The cook turns this knob to choose a pressure cooker's setting. 100,000 a year. Heights are from the lid, on the valve's axis.

- Housing: a lip from 15 to 17 mm with a 28.4 mm bore and two opposite openings, 6.6 mm wide, out to about 32 mm across. The tower around it is 36.8 mm wide.
- Fixed casing inside: 23.4 mm across, top at 18.
- Sliding sleeve in it: two opposite ribs, 3 mm wide, at 8.5 to 11.7 mm radius, pushed up by 3 to 7 N. Their noses must stand at 20.5 for 60 kPa, 22.5 for 40 kPa and 24.5 for vent. The sleeve's body, 18.3 mm across, rises through the knob.
- Clockwise angles from one rib to the knob's tab: lift-off -30°, vent 23.4°, 40 kPa 60°, 60 kPa 96.6°. From the same rib, the housing's openings lie at 60° and 240°.

Each setting must hold by itself, and the knob must not come off by accident. Steam at 114 °C blows up through it; hands are wet.

The knob is a ring with a face cam inside: steam and sleeve pass through the middle, and the ribs bear on the cam from below. The cam repeats every 180°, so both ribs are pushed alike and the sleeve does not tilt.

Each pressure has a small flat behind a 0.3 mm ridge, which the sleeve's spring holds. Vent has a long flat, and a 0.7 mm ridge beyond it guards the way to lift-off. Shoulders end the turn both ways.

Two lugs, 6 mm wide and 2.2 mm thick, drop through the housing's openings and turn under its lip. The neck runs in the lip's bore, with 0.2 mm of play all round; the knob's own bore clears the casing by about 0.3 mm.

It is compression moulded in phenolic, which stays hard in hot steam. Two slides form the groove above the lugs. A 5 mm thick tab reaches 25 mm from the axis and gives wet fingers leverage; an index mark sits opposite.

CAD program (CadQuery, mm):

```python
"""Selector."""

from math import atan2, cos, degrees, radians, sin
import cadquery as cq

DOT_R, DOT_STEP = 60, 17
VALVE_R, VALVE_ANGLE = 81, 225
TOWER_TOP = 17
TAB_ANGLE = -75
TAB_W = 5
SETTING = degrees(atan2(DOT_R * sin(radians(DOT_STEP)), VALVE_R - DOT_R * cos(radians(DOT_STEP))))
LOW_AT, EXIT_AT = TAB_ANGLE + 360 - VALVE_ANGLE, -30
VENT_AT, HIGH_AT = LOW_AT - SETTING, LOW_AT + SETTING
KNOB_R, KNOB_TOP_R, KNOB_EDGE, KNOB_TOP, KNOB_BORE = 17, 15.3, 30, 31.5, 9.5
NECK_R, LUG_R, LUG_Z, LIP_Z, CASING_R, CASING_TOP = 14, 15.7, 12.8, 15, 11.7, 18
CAM_Z = 20.5
CAM_STEP = 2
CAM_VENT = 4
EXIT_RIDGE = 0.7


def outline(points):
    """A sketch through corners (x, y) or (x, y, radius)."""
    corners = [p[:2] for p in points]
    sketch = cq.Sketch().polygon([*corners, corners[0]])
    for x, y, r in (p for p in points if len(p) > 2):
        sketch = sketch.vertices(cq.selectors.NearestToPointSelector((x, y, 0))).fillet(r).reset()
    return sketch


def turned(points):
    """The solid of revolution about z of an outline in (r, z)."""
    return cq.Workplane("XZ").placeSketch(outline(points)).revolve(360, (0, 0, 0), (0, 1, 0))


CAM = [(EXIT_AT - 9, CAM_VENT), (EXIT_AT + 6, CAM_VENT), (EXIT_AT + 15, CAM_VENT - EXIT_RIDGE), (EXIT_AT + 17, CAM_VENT - EXIT_RIDGE), (-5, CAM_VENT), (VENT_AT + 5, CAM_VENT),
       (LOW_AT - 12, CAM_STEP - 0.3), (LOW_AT - 9, CAM_STEP - 0.3), (LOW_AT - 4, CAM_STEP), (LOW_AT + 4, CAM_STEP),
       (HIGH_AT - 12, -0.3), (HIGH_AT - 9, -0.3), (HIGH_AT - 4, 0), (HIGH_AT + 9, 0)]


def cam_section(angle, rise):
    """The upright section of a cam track at an angle about z."""
    c, s = cos(radians(angle)), sin(radians(angle))
    corners = [(8, CASING_TOP), (14, CASING_TOP), (14, CAM_Z + rise), (8, CAM_Z + rise)]
    return cq.Wire.makePolygon([cq.Vector(r * c, r * s, z) for r, z in corners], close=True)


def selector_room():
    """The bore that clears the casing, and the two cam tracks above it."""
    sections = [(CAM[0][0] - 0.8, -2.3), *CAM, (CAM[-1][0] + 0.4, -2.3)]
    track = cq.Workplane(obj=cq.Solid.makeLoft([cam_section(angle, rise) for angle, rise in sections], True))
    bore = cq.Workplane("XY", origin=(0, 0, LUG_Z - 1)).circle(15).extrude(CASING_TOP + 0.5 - (LUG_Z - 1))
    cone = cq.Solid.makeCone(CASING_R + 0.3, CASING_R + 0.1, 16, cq.Vector(0, 0, LUG_Z - 1), cq.Vector(0, 0, 1))
    return (
        bore.union(track)
        .union(track.rotate((0, 0, 0), (0, 0, 1), 180))
        .intersect(cq.Workplane(obj=cone))
    )


def make_selector():
    """The tab points along +x."""
    base = TOWER_TOP + 0.3
    selector = (
        cq.Workplane("XZ")
        .placeSketch(outline([(12.5, KNOB_TOP - 0.4), (18, KNOB_TOP - 0.9, 3), (25, 23, 5), (24.7, 8, 1.5), (20.6, 8, 1), (19.6, base), (12.5, base)]))
        .extrude(TAB_W, both=True)
    )
    for side in (1, -1):  # the tab's flanks lean in from the parting
        flank = (
            cq.Workplane("YZ", origin=(12, 0, 0))
            .polyline([(side * y, z) for y, z in ((TAB_W / 2, base), (TAB_W / 2 - 0.4, base + 15), (9, base + 15), (9, base - 15), (TAB_W / 2 - 0.4, base - 15))])
            .close()
            .extrude(15)
        )
        selector = selector.cut(flank)
    knob = turned([(KNOB_BORE + 0.25, LUG_Z), (NECK_R - 0.1, LUG_Z), (NECK_R, base), (KNOB_R, base), (KNOB_TOP_R, KNOB_EDGE, 0.6), (KNOB_BORE + 0.6, KNOB_TOP, 0.5), (KNOB_BORE, KNOB_TOP - 2)])
    lugs = (  # bayonet lugs
        cq.Workplane("XY", origin=(0, 0, LUG_Z))
        .circle(LUG_R)
        .extrude(LIP_Z - LUG_Z)
        .intersect(cq.Workplane("XY").box(6, 3 * LUG_R, 3 * LIP_Z))
    )
    mark = (  # index mark
        cq.Workplane("XY", origin=(-13, 0, KNOB_EDGE + 0.1))
        .box(2.6, 0.8, 2, centered=(True, True, False))
    )
    return selector.union(knob).union(lugs).cut(selector_room()).cut(mark)


result = make_selector()
```
